A toothed belt turns the input of a hollow reducer in a robot's forearm drive, at up to 3,750 rpm and 1.5 N m, and this wheel joins the two. From the end face of the reducer's input, the hub is 32 mm across, has six M3 threads on a 25.5 mm circle and a 19 mm bore that must stay open for cables; the belt, round-toothed with 3 mm pitch and 6 mm wide, runs with its middle 0.5 mm from that face on the reducer's side, and must turn at 30/48 of the speed of a 30-tooth flanged motor pulley. The casting leaves a 52 mm round space, greasy but closed, and 2,000 are needed a year. Along the axis, the reducer's fixed housing begins 7 mm behind the end face, and the motor's plate stands 5 mm in front of it, from about 20 mm off the axis outward.

The speed ratio asks for 48 teeth, which makes the wheel 45.1 mm across; with the belt on it measures about 47.4 mm and clears the 52 mm space.

The belt runs almost exactly over the hub's end face, so a plain disc bolted to the end would sit too far out. I make a cup instead: a 4 mm web bolts to the face, and the rim reaches 5 mm back over the hub. That puts the middle of the 9 mm toothed face 0.5 mm behind the end face, as the belt needs, and the 32 mm inside of the cup centres the wheel. The rim stays 2 mm off the housing, and the web 1 mm off the motor's plate.

The belt pulls with 1.5 / 0.0229 = 66 N, which is light work for 6061. The blank is turned from bar that already has its teeth, then drilled. The motor pulley's flanges guide the belt, so this one has none and its teeth run right through.

CAD program (CadQuery, mm):

```python
"""J4 pulley."""

import math
import cadquery as cq


def polar(radius, angle, at=(0, 0)):
    return at[0] + radius * math.cos(math.radians(angle)), at[1] + radius * math.sin(math.radians(angle))


def pitch_radius(pitch, teeth):
    return teeth * pitch / (2 * math.pi)


LEAD = 0.5  # chamfer at the mouth of a seat
CLEAR = {3: 3.4}
BORE, HUB, HUB_CIRCLE = 19, 32, 25.5
BELT_PITCH, DRIVEN = 3, 48
LAND, DEPTH, ROOT, TIP = 0.38, 1.28, 0.91, 0.3  # the pulley's groove: depth and two radii; HTD 3M
GROOVE_FLARE = 7  # degrees a side
WEB, CUP, FACE = 4, 5, 9  # on a reducer's input end


def toothed_outline(teeth, level):
    """The grooves and lands all round a pulley."""
    outside = pitch_radius(BELT_PITCH, teeth) - LAND
    root, tip = outside - DEPTH + ROOT, outside - TIP
    corner = GROOVE_FLARE + math.degrees(math.asin((ROOT + TIP - polar(root, GROOVE_FLARE)[1]) / tip))
    flank = GROOVE_FLARE - 90
    middle = (flank + corner) / 2
    pitch = 360 / teeth

    outline = cq.Workplane("XY", origin=(0, 0, level)).moveTo(*polar(outside, -corner))
    for k in range(teeth):
        turn = k * pitch
        entering, bottom, leaving = polar(tip, turn - corner), polar(root, turn), polar(tip, turn + corner)
        outline = (
            outline
            .threePointArc(polar(TIP, turn - middle, entering), polar(TIP, turn - flank, entering))
            .lineTo(*polar(-ROOT, turn - flank, bottom))
            .threePointArc(polar(-ROOT, turn, bottom), polar(-ROOT, turn + flank, bottom))
            .lineTo(*polar(TIP, turn + flank, leaving))
            .threePointArc(polar(TIP, turn + middle, leaving), polar(TIP, turn + corner, leaving))
            .threePointArc(polar(outside, turn + pitch / 2), polar(outside, turn + pitch - corner))
        )
    return outline.close()


bore, hub = BORE / 2, HUB / 2

# bore and cup; the input end seats on z = 0
inside = (
    cq.Workplane("XZ")
    .polyline([(0, -CUP), (hub + LEAD, -CUP), (hub, -CUP + LEAD), (hub, 0),
               (bore, 0), (bore, WEB - 0.3), (bore + 0.3, WEB), (0, WEB)])
    .close()
    .revolve(360, (0, 0, 0), (0, 1, 0))
)

pulley = (
    toothed_outline(DRIVEN, WEB - FACE)
    .extrude(FACE)
    .cut(inside)
    .faces(">Z").workplane(origin=(0, 0, 0))
    .polarArray(HUB_CIRCLE / 2, 0, 360, 6)
    .hole(CLEAR[3])  # screws
)

result = pulley
```
